A horizontal tie joins two gantry posts and has to come off for transport. This part is the end of the tie that meets the post.

- The tie is an 80 × 120 mm tube with 5 mm walls, 120 mm upright, welded to this part.
- The post offers a flat steel pad 140 mm wide, 170 mm high and 15 mm thick. The tie's axis is 26 mm above the pad's centre.
- The post's head plate reaches out over the joint and lies on the tie's top, so nothing may stand higher than the tie there.
- The end of a crane beam bears on the tie 350 mm from the post and can put 3.8 kN on it. A brace helps, but don't count on it.
- Fitters reach the joint from the tie's side with hand tools.
- 80 a year.

The joint must carry 3.8 × 0.35 = 1.33 kN m by itself. A plate as large as the pad, 140 × 170 mm, gives the screws the longest lever.

Four 11 mm holes for M10 screws sit on a 110 × 120 mm pattern. The 110 mm puts them 15 mm outside the tube's sides, so the heads and the key clear it. The plate is too limber to bear at its lower edge, 51 mm below the tube, so the joint turns about the tube's underside, 94 mm below the upper screws. Each of these pulls 1.33 / 0.094 / 2 = 7.1 kN, which is little for an M10.

That pull bends the plate over the 15 mm between screw and tube. At 12 mm thick, a strip 50 mm wide sees 106 N m / 1,200 mm³ = 88 MPa, which S235 carries easily.

The outline is laser-cut and the screw holes are drilled. A 20 mm hole in the middle opens into the tie, so hot air can escape while it is welded.

The tube's top stands 1 mm above the plate (26 + 60 = 86 mm from its centre, against 85), which leaves no ledge for a fillet weld on the side that is pulled. The tie's designer is therefore asked for a 4 mm bevel at 45° on the end of the tube's top wall, which leaves 1 mm of the wall to seat on the plate. The groove is filled and ground flush with the tie's top. This weld holds on the upper 3 mm of the plate's face. The top wall pulls with 1.33 / 0.115 = 11.6 kN, and over the 60 mm between the tube's rounded corners that is 11,600 / (60 × 3) = 64 MPa, which S235 carries easily too.

The part in FreeCAD (millimetres):

```python
"""Tie flange."""

import FreeCAD as App
import Part
from FreeCAD import Vector

BOTH = (-1, 1)
CLEAR = {5: 5.5, 6: 6.6, 8: 9, 10: 11, 12: 13.5, 20: 22}  # clearance holes by thread
VENT = 20
TIE_FLANGE = (140, 170, 12)
TIE_GRID = (110, 120)


def grid(pitch):
    return [(i * pitch[0] / 2, j * pitch[1] / 2) for i in BOTH for j in BOTH]


def plate(size, *holes):
    """Plate on z = 0; holes are (diameter, places)."""
    length, width, thickness = size
    part = Part.makeBox(length, width, thickness, Vector(-length / 2, -width / 2, 0))
    drills = []
    for d, spots in holes:
        for x, y in spots:
            drills.append(Part.makeCylinder(d / 2, thickness + 2, Vector(x, y, -1)))
    return part.cut(drills)


result = plate(TIE_FLANGE, (CLEAR[10], grid(TIE_GRID)), (VENT, [(0, 0)]))
Part.show(result)
```
